Design the tube that joins a robot's forearm drive to its wrist, 685 mm from face to face. At the drive end it meets a turning output 124 mm across, with a 66 mm pilot 4 high, eight M10 screws on a 98 mm circle and an 8 mm dowel on the same circle; a shaft seal of 52 × 7 mm sits behind the pilot, on the end of a standing 35 mm sleeve that guards the cables and reaches 19 mm into the tube. At the wrist end come a 60 mm pilot, eight M8 screws and an 8 mm dowel on an 84 mm circle. Cables pass through the middle and need a 44 mm way. The tool's 100 kg acts up to 580 mm beyond the wrist end and the wrist's own 31 kg about 200 mm beyond, in any direction as the tube rolls. Its weight burdens every joint behind it; 30 a year.

Because the tube rolls under its load, it has to be equally strong all round, and light. I cast it in A356 in sand round one core, lying down, and mill both ends standing.

The main tube is 112 mm outside with 11 mm walls. At its drive end the load makes about 1.4 kN m, which is 18 MPa even across the two shallow flats along its sides. That leaves ample reserve for hard stops.

Toward the drive it widens to 148 mm, so that the M10 threads, 23 deep, sit in solid metal. Both ends close in to a 44 mm way, which carries the core and later the cables.

The 66 mm seat centres the tube on the drive. The dowel there enters a slot that points at the centre, so pilot and dowel cannot fight each other. At the wrist end a round hole does. A reamed 6 mm hole marks the zero position.

The model, in CadQuery:

```python
"""Forearm."""

import math
import cadquery as cq

PITCH = {3: 0.5, 4: 0.7, 5: 0.8, 6: 1, 8: 1.25, 10: 1.5, 12: 1.75, 16: 2}  # ISO 261, coarse
FIT = 0.04  # play of a pilot in its H7 seat, taken off the pilot
LEAD_IN = 0.8
DOWEL_FLOAT = 0.5  # the room of a dowel along its slot, either way
GAUGE, GAUGE_IN = 6, 6  # reamed holes in two links, which line up when their axis is at zero
DRILL_POINT = math.tan(math.radians(20))  # a 140 degree point: height over radius


def revolved(points):
    """The solid that a half section of (radius, z) points sweeps about z."""
    return cq.Workplane("XZ").polyline(points).close().revolve(360, (0, 0, 0), (0, 1, 0))


def put(places, tool):
    """The tool at each of the places on a workplane, with its z along the normal."""
    return places.eachpoint(lambda loc: tool.val().moved(loc), True)


def bolt_circle(plane, diameter, count):
    return cq.Workplane(plane).polarArray(diameter / 2, 180 / count, 360, count)


def seat(diameter, depth):
    """A bored seat with its lead-in."""
    r = diameter / 2
    return revolved([(0, 0), (r + LEAD_IN, 0), (r, -LEAD_IN), (r, -depth), (0, -depth)])


def tapped(m, depth):
    """Blind threads, drilled three pitches deeper."""
    core, end = (m - PITCH[m]) / 2, depth + 3 * PITCH[m]
    return revolved([(0, 0), (m / 2, 0), (m / 2, -depth), (core, -depth), (core, -end), (0, -end - core * DRILL_POINT)])


def dowel_hole(diameter, depth):
    r = diameter / 2
    return revolved([(0, 0), (r, 0), (r, -depth), (0, -depth - r * DRILL_POINT)])


PILOT_SEAT = 5
DOWEL_IN = 10  # a dowel stands this deep in each piece
DOWEL_SLOT_DEEP = DOWEL_IN + 2
J4_PILOT, J4_NOSE, J4_THICK, J4_DOWEL = 66, 22, 18, 8
J4_BOLTS = (98, 8, 10)  # bolt circle, count, thread

FOREARM = 1270
HEAD_FRONT = -290
J4_X = HEAD_FRONT - J4_NOSE - J4_THICK
J4_FACE = cq.Plane((0, 0, 0), (1, 0, 0), (0, 0, -1))
J4_SEAL = (35, 52, 7)  # in the forearm, on the end of the sleeve
J4_SEAL_AT = cq.Plane((0, 0, PILOT_SEAT), (1, 0, 0), (0, 0, -1))
TUBE_R, TUBE_WALL, TUBE_FLAT, TUBE_END, TUBE_WAY = 56, 11, 53.5, 30, 44
CONE_R, CONE_L = 74, 100
NECK_X, NECK_R = 255, 60  # from the wrist centre
TUBE_L = FOREARM + J4_X - NECK_X
NECK_PILOT = 60
NECK_PCD = 84
NECK_DOWEL = 8
TUBE_TIP = cq.Plane((0, 0, TUBE_L), (1, 0, 0), (0, 0, 1))
J4_GAUGE = cq.Plane((0, CONE_R, 7), (1, 0, 0), (0, 1, 0))


def forearm_skin():
    skin = revolved([
        (0, 0), (CONE_R, 0), (CONE_R, 14), (TUBE_R + 5, CONE_L - 25), (TUBE_R, CONE_L + 5),
        (TUBE_R, TUBE_L - 26), (NECK_R, TUBE_L - 6), (NECK_R, TUBE_L), (0, TUBE_L),
    ])
    z0, z1 = CONE_L + 14, TUBE_L - 30
    flat = cq.Workplane("XY").box(40, 6, z1 - z0).edges("|Y").fillet(16)
    for side in (-1, 1):
        skin = skin.cut(flat.translate((0, side * (TUBE_FLAT + 3), (z0 + z1) / 2)))
    return skin


def forearm_room():
    way, r = TUBE_WAY / 2, TUBE_R - TUBE_WALL
    return revolved([
        (0, 0), (way, 0), (way, TUBE_END - 6), (way + 8, TUBE_END), (r + 6, TUBE_END + 6),
        (r + 8, TUBE_END + 20), (r, CONE_L), (r, TUBE_L - TUBE_END - 14), (way + 8, TUBE_L - TUBE_END),
        (way, TUBE_L - TUBE_END + 6), (way, TUBE_L), (0, TUBE_L),
    ])


# A pilot centres the piece; the slot points at it, so that its dowel only clocks the piece.
dowel_slot = (
    cq.Workplane("XY")
    .center(J4_BOLTS[0] / 2, 0)
    .slot2D(J4_DOWEL + FIT + 2 * DOWEL_FLOAT, J4_DOWEL + FIT)
    .extrude(DOWEL_SLOT_DEEP)
)

forearm = (
    forearm_skin()
    .cut(forearm_room())
    .cut(put(cq.Workplane(J4_FACE), seat(J4_PILOT, PILOT_SEAT)))
    .cut(dowel_slot)
    .cut(put(cq.Workplane(J4_SEAL_AT), seat(*J4_SEAL[1:])))
    .cut(put(bolt_circle(J4_FACE, *J4_BOLTS[:2]), tapped(J4_BOLTS[2], 23)))
    .cut(put(cq.Workplane(J4_GAUGE), dowel_hole(GAUGE, GAUGE_IN)))
    .cut(put(cq.Workplane(TUBE_TIP), seat(NECK_PILOT, PILOT_SEAT)))
    .cut(put(bolt_circle(TUBE_TIP, NECK_PCD, 8), tapped(8, 21)))
    .cut(put(cq.Workplane(TUBE_TIP).pushPoints([(NECK_PCD / 2, 0)]), dowel_hole(NECK_DOWEL, DOWEL_IN + 2)))
)

result = forearm
```
